The last gear of a robot vacuum's wheel drive sits fast on the wheel's 5 mm steel axle and turns it at 85 rpm. Heights are from the motor's mounting face. The axle has a collar ending at 0.5 mm and is full size up to 14.6, with a knurl near that end. The driver is an acetal pinion, module 0.6, 12 teeth, shifted +0.3, 18 mm from the axle and between 10 and 15.3 mm. Under it, on the same pin, a wheel 23.7 mm across turns between 7 and 10 mm. The housing's wall stands 15.8 mm from the axle, and its lid lies at 15.5 mm. A stalled robot puts 0.6 N m through the gear. Production is 60,000 a year, two for each robot.

At stall the teeth carry 0.6 / 0.0144 = 42 N, the highest tooth load in this drive. I use glass-filled nylon: it is stronger than plain nylon, and differs from the acetal pinion. The 48 teeth of module 0.6 are 4.5 mm wide. They are shifted in by 0.3 and thinned for backlash, which leaves 1.03 mm at the root. With the load at the tip, 1.24 mm above the root, the form factor is 1.03² / (6 × 1.24 × 0.6) = 0.24, where a standard gear has 0.4. The bending stress is about 42 / (4.5 × 0.6 × 0.24) = 65 MPa. Nylon with 30% glass breaks at about 100 MPa when moist, so the teeth hold at stall.

The neighbouring wheel reaches to 6.2 mm from the axle. So the teeth sit above it, from 10.6 to 15.1 mm, and a slim hub 9 mm across runs down to the axle's collar. Its end on the collar sets the gear's height.

The bore narrows from 5.3 to 5.1 mm over its lower half, so it slips on easily, and 4.96 mm above, where the knurl bites. A ring 2.2 mm deep is sunk between hub and rim. It leaves a 2.3 mm web, so the moulding has no thick mass to shrink and pull the teeth out of round.

CAD program (build123d, mm):

```python
"""Axle gear."""

import math
from functools import cache
from build123d import *

RIB_DRAFT = 0.6
SHIFT, BACKLASH = 0.3, 0.09
AXLE_GEAR = (0.6, 48)


def polar(r, angle, x=0, y=0):
    return x + r * math.cos(math.radians(angle)), y + r * math.sin(math.radians(angle))


def polygon(points, r=0):
    face = Face(Wire.make_polygon([(x, y, 0) for x, y in points]))
    face = face if face.normal_at().Z > 0 else Face(Wire.make_polygon([(x, y, 0) for x, y in points[::-1]]))
    return face.fillet_2d(r, face.vertices()) if r else face


def prism(face, z0, z1, draft=0):
    """The outline at z0, drawn to z1 and narrowing on the way by the draft."""
    way = 1 if z1 > z0 else -1
    solid = Solid.extrude(Pos(0, 0, z0) * face, (0, 0, z1 - z0))
    sides = [f for f in solid.faces() if f.bounding_box().size.Z > abs(z1 - z0) / 2]
    return solid.draft(sides, Plane((0, 0, z0), z_dir=(0, 0, way)), draft) if draft else solid


def post(x, y, d, z0, z1, draft=0):
    """A round post or hole, d across at z0."""
    base, height = Plane((x, y, z0), x_dir=(1, 0, 0), z_dir=(0, 0, z1 - z0)), abs(z1 - z0)
    return Solid.make_cone(d / 2, d / 2 - height * math.tan(math.radians(draft)), height, base) if draft else Solid.make_cylinder(d / 2, height, base)


def turned(profile, x=0, y=0):
    """A profile of (r, z) revolved about z; (r, z, radius) rounds that corner."""
    face = polygon([p[:2] for p in profile])
    for p in profile:
        if len(p) > 2:
            face = face.fillet_2d(p[2], [face.vertices().sort_by_distance((*p[:2], 0))[0]])
    return Pos(x, y) * Solid.revolve(Plane.XZ * face, 360, Axis.Z).rotate(Axis.Z, 180)


def cut(*shapes):
    add(list(shapes), mode=Mode.SUBTRACT)


@cache
def teeth(gear, pinion):
    """A 20 degree involute outline. A pinion has a tooth on the x axis, a wheel a gap."""
    (m, count), shift, pressure = gear, SHIFT if pinion else -SHIFT, math.radians(20)
    pitch = m * count / 2
    base, tip, root = pitch * math.cos(pressure), pitch + m * (0.95 + shift), pitch - m * (1.25 - shift)
    involute = lambda a: math.tan(a) - a
    at_pitch = (m * (math.pi / 2 + 2 * shift * math.tan(pressure)) - BACKLASH * (0.4 if pinion else 1.6)) / (2 * pitch)
    half = lambda r: math.degrees(at_pitch + involute(pressure) - involute(math.acos(min(base / r, 1))))
    radii, edges = (root, (max(root, base) + tip) / 2, tip), []
    for k in range(count):
        a = (k + (0 if pinion else 0.5)) * 360 / count
        rise, fall = [polar(r, a - half(r)) for r in radii], [polar(r, a + half(r)) for r in radii[::-1]]
        edges += [Edge.make_three_point_arc(*rise), Edge.make_line(rise[2], fall[0]), Edge.make_three_point_arc(*fall), Edge.make_line(fall[2], polar(root, a + 360 / count - half(root)))]
    return Face(Wire(edges))


with BuildPart() as gear:
    add([prism(teeth(AXLE_GEAR, False), 10.6, 15.1), post(0, 0, 9, 11, 0.5, RIB_DRAFT)])
    cut(turned([(4.6, 15.1), (4.7, 12.9), (11.5, 12.9), (11.6, 15.1)]), turned([(0, 0.5), (2.9, 0.5), (2.65, 0.8), (2.55, 8.2), (2.48, 8.6), (2.48, 16), (0, 16)]))

result = gear.part
```
